A rocking acetal ring lifts the legs of a walking toy, and this part turns under it and makes it rock. Heights are from the top of the eccentric below, on which the part stands. The ring is 14 mm across and 3 mm thick with a 10 mm bore; its centre lies at 5.74 mm, on the axis, and it must tilt by 12.2°, falling toward +y. The shaft is a 3.0 mm steel hexagon onto which parts are slipped by hand. The eccentric has a 1.96 mm hole, 1.9 mm deep, at x = 4.4, y = 0. A hub above holds the ring down: its underside slants like the ring, 1.56 mm above the ring's middle plane, and has two 1.6 mm holes, 2.6 mm deep, at x = ±3.1, y = 1.2. Sliders round the eccentric, 0.16 mm lower, must not rise. The legs press the ring down with 7.4 N at 8.5 mm from the axis, 58 N when jammed. Yearly need: 200,000.

The part is a flange with a slanted top face, about 14 mm across, so it supports the ring out to its edge. Its flat rim below covers the sliders and keeps them down.

Through the ring goes an upright journal. A tilted bore looks narrower from above: 10 × cos 12.2° − 3 × sin 12.2° = 9.1 mm one way. A round journal of that size would leave the ring loose the other way, so the journal is an oval of 9.6 × 9.0 mm.

One dog below sets the timing to the eccentric. Two pegs above, 1.64 mm for a press in the hub's holes, both lie on the same side of the axis, so the hub fits one way only.

PA6 runs well against the acetal ring. Solid, the wedge would be over 5 mm thick on one side, so a pocket from below leaves 1.4 mm under the slanted face. The journal above the pocket stays solid, about 3 mm thick between the shaft's bore and its flank, and shrinks more than the thin walls; its cavity is cut small at first and opened to size after trial shots.

The part in CadQuery (millimetres):

```python
"""Keeper. The wobble ring runs on its slanted face and round its journal, and its rim keeps the sliders down. Its pegs fit the hub one way only. Its underside, on the eccentric's top, lies at z = 28.36."""

from math import asin, cos, degrees, radians, sin, tan
import cadquery as cq

DRAFT = 1.0
FINE_DRAFT = 0.6
LEAD_IN = 0.3
PLAY, CLOSE = 0.16, 0.12  # of a moulded running fit, and of the open-sided ones that lift the legs
LINK_LONG = 29.0
TAIL = 13.0
FOOT_LIFT = 8.0
SHAFT_SLIP = 3.08
DOG_D, DOG_LONG, DOGS = 1.8, 1.8, ((-2.9, -2.9), (4.4, 0.0))  # they time eccentrics and keeper, which slip onto the shaft
WOBBLE_Z = 34.1
WOBBLE_R = 8.5
RING = 3.0
RING_BORE = 10.0
FLANGE_D = 14.0
HUB_PEG = (3.1, 1.2, 1.6)
KEEPER_OVAL = 9.6
SLIDER, SLIDER_FOOT, SLIDER_SUNK = 2.8, 17.4, 0.4  # four sliders lie on each other; their faces are sunk where the discs pass
PUSH_Z = SLIDER_FOOT + 3 * SLIDER
KEEPER_FOOT = PUSH_Z + SLIDER - SLIDER_SUNK + PLAY


def slope(angle):
    return tan(radians(angle))


STROKE = FOOT_LIFT * TAIL / LINK_LONG
WOBBLE = degrees(asin(STROKE / 2 / WOBBLE_R))


def rod(at, d, length, draft):
    """A boss or hole that starts with diameter d and narrows by its draft."""
    return cq.Workplane(obj=cq.Solid.makeCone(d / 2, d / 2 - length * slope(draft), length, cq.Vector(*at)))


def peg(at, d, length):
    """A peg with a chamfered tip; it points down if its length is negative."""
    tip = ">Z" if length > 0 else "<Z"
    return cq.Workplane("XY", origin=at).circle(d / 2).extrude(length).faces(tip).edges().chamfer(LEAD_IN)


def wobble_face(side):
    """The slanted face above the wobble ring, or the one below it."""
    normal = (0, sin(radians(WOBBLE)), cos(radians(WOBBLE)))
    middle = cq.Plane(origin=(0, 0, WOBBLE_Z), xDir=(1, 0, 0), normal=normal)
    return cq.Workplane(middle).workplane(offset=side * (RING + CLOSE) / 2)


def below(face):
    """All that lies under a slanted face."""
    return face.rect(60, 60).extrude(-40)


def hub_pegs():
    x, y, _ = HUB_PEG
    z = wobble_face(1).plane.origin.z - y * slope(WOBBLE)
    return [(side * x, y, z) for side in (-1, 1)]


flange = rod((0, 0, KEEPER_FOOT), FLANGE_D + 0.1, 8, FINE_DRAFT).intersect(below(wobble_face(-1)))

journal = (
    cq.Workplane("XY", origin=(0, 0, WOBBLE_Z - RING))
    .ellipse(KEEPER_OVAL / 2, (RING_BORE * cos(radians(WOBBLE)) - RING * sin(radians(WOBBLE)) - PLAY) / 2 + 0.03)
    .extrude(2 * RING, taper=FINE_DRAFT)
    .intersect(below(wobble_face(1)))
)

hollow = (
    cq.Workplane("XZ")
    .polyline([(2.8, KEEPER_FOOT), (5.7, KEEPER_FOOT), (5.6, WOBBLE_Z), (2.9, WOBBLE_Z)])
    .close()
    .revolve(360, (0, 0, 0), (0, 1, 0))
    .intersect(below(wobble_face(-1).workplane(offset=-1.4)))
    .cut(rod((*DOGS[1], KEEPER_FOOT), 3.6, 6, -DRAFT))
)

keeper = flange.union(journal).cut(hollow).union(peg((*DOGS[1], KEEPER_FOOT), DOG_D, -DOG_LONG))
for x, y, z in hub_pegs():
    keeper = keeper.union(peg((x, y, z - 0.5), HUB_PEG[2] + 0.04, 2.8))

shaft = (
    cq.Workplane("XY", origin=(0, 0, KEEPER_FOOT))
    .polygon(6, SHAFT_SLIP / cos(radians(30)))
    .extrude(WOBBLE_Z + RING - KEEPER_FOOT)
)

result = keeper.cut(shaft)
```
